This screw raises the boom of a toy loader when a captive acetal nut turns on it. Measured along the screw from the cross axis of the boom's eye, the acetal eye has a flat at 3.2 mm and a blind 1.82 mm bore reaching 2.4 mm past the axis; it must hold the screw against turning. The nut has a 3 x 1 mm thread, 5.6 mm long from its outer face, and that face travels from 3.2 to 34.4 mm. The screw must stop itself at the far end on a shoulder 6.7 mm behind the face, where the nut's bore widens from 3.06 to 3.55 mm. It enters from that wide side, before the eye is fitted, and a bush limits its far end to 42.7 mm. Overwinding gives 24 N of thrust either way and at most 28 N mm. It runs dry, indoors; 30,000 are needed a year.

The thrust is small: on a thread core of about 1.77 mm, 24 N gives 10 MPa. Steel is chosen for a slim, stiff thread that slides on acetal. At 30,000 a year I head it from C10C wire, roll the thread and the knurl, and zinc plate it; turning would cut about half of a 3.4 mm bar away.

The eye's end is 1.9 mm over the crests of its knurl. It just passes the nut's thread, which is 1.92 mm inside, and is 0.08 mm tight in the eye. The knurl resists turning, and also the pull when the eye meets the nut. Raised on a plain 1.9 mm end, it would grow to about 2 mm and jam in the nut. So the end is headed thinner, at about 1.8 mm, and knurled up to at most 1.9 mm over the crests, zinc included. Its 20 straight ribs bite 0.04 mm deep into the eye over some 5 mm. Against turning, 28 N mm is 30 N at their radius, which presses on the acetal with about 8 MPa. Friction takes the pull: at 0.2, 24 N needs about 9 MPa under the ribs, each 0.13 mm wide. That is a seventh of acetal's strength, and leaves room for it to relax.

The outward stop is a head with its face at 34.4 + 6.7 = 41.1 mm. At 3.4 mm across, it slides in the 3.55 mm bore and overlaps the shoulder by 0.17 mm all round, so 24 N presses on the acetal with 14 MPa. The head is 1 mm long and ends at 42.1 mm, 0.6 short of the limit. The thread stops one pitch before it, as rolling needs a run-out.

The model, in CadQuery:

```python
"""Actuator screw."""

import cadquery as cq

SCREW_D = 3
SCREW_END_D = 1.9  # over the knurl's crests, which must pass the nut's thread
KNURL_GROOVES, KNURL_DEEP = 20, 0.12  # rolled on an end of about 1.8, whose metal rises between the grooves
SCREW_SEATED = 2.4
SCREW_HEAD_D, SCREW_HEAD_FROM, SCREW_TO, EYE_FLAT = 3.4, 41.1, 42.1, 3.2


def turned(*outline):
    """A solid of revolution about Z from (radius, z) corners."""
    return cq.Workplane("XZ").polyline(outline).close().revolve(360, (0, 0, 0), (0, 1, 0))


def screw_outline(shank):
    end, head = SCREW_END_D / 2, SCREW_HEAD_D / 2
    return [(0, -SCREW_SEATED), (end - 0.2, -SCREW_SEATED), (end, 0.2 - SCREW_SEATED), (end, EYE_FLAT), (shank / 2, EYE_FLAT + 0.4), (shank / 2, SCREW_HEAD_FROM),
            (head, SCREW_HEAD_FROM), (head, SCREW_TO - 0.2), (head - 0.2, SCREW_TO), (0, SCREW_TO)]


root = SCREW_END_D / 2 - KNURL_DEEP
groove = (  # the knurl's grooves, with flanks at 45 degrees
    cq.Workplane("XY", origin=(0, 0, -SCREW_SEATED))
    .polyline([(root, 0), (root + 0.15, -0.15), (root + 0.15, 0.15)])
    .close()
    .extrude(SCREW_SEATED + EYE_FLAT - 0.1)
)
grooves = (
    cq.Workplane("XY")
    .polarArray(0, 180 / KNURL_GROOVES, 360, KNURL_GROOVES)
    .eachpoint(lambda loc: groove.val().moved(loc))
)

result = turned(*screw_outline(SCREW_D)).cut(grooves)
```
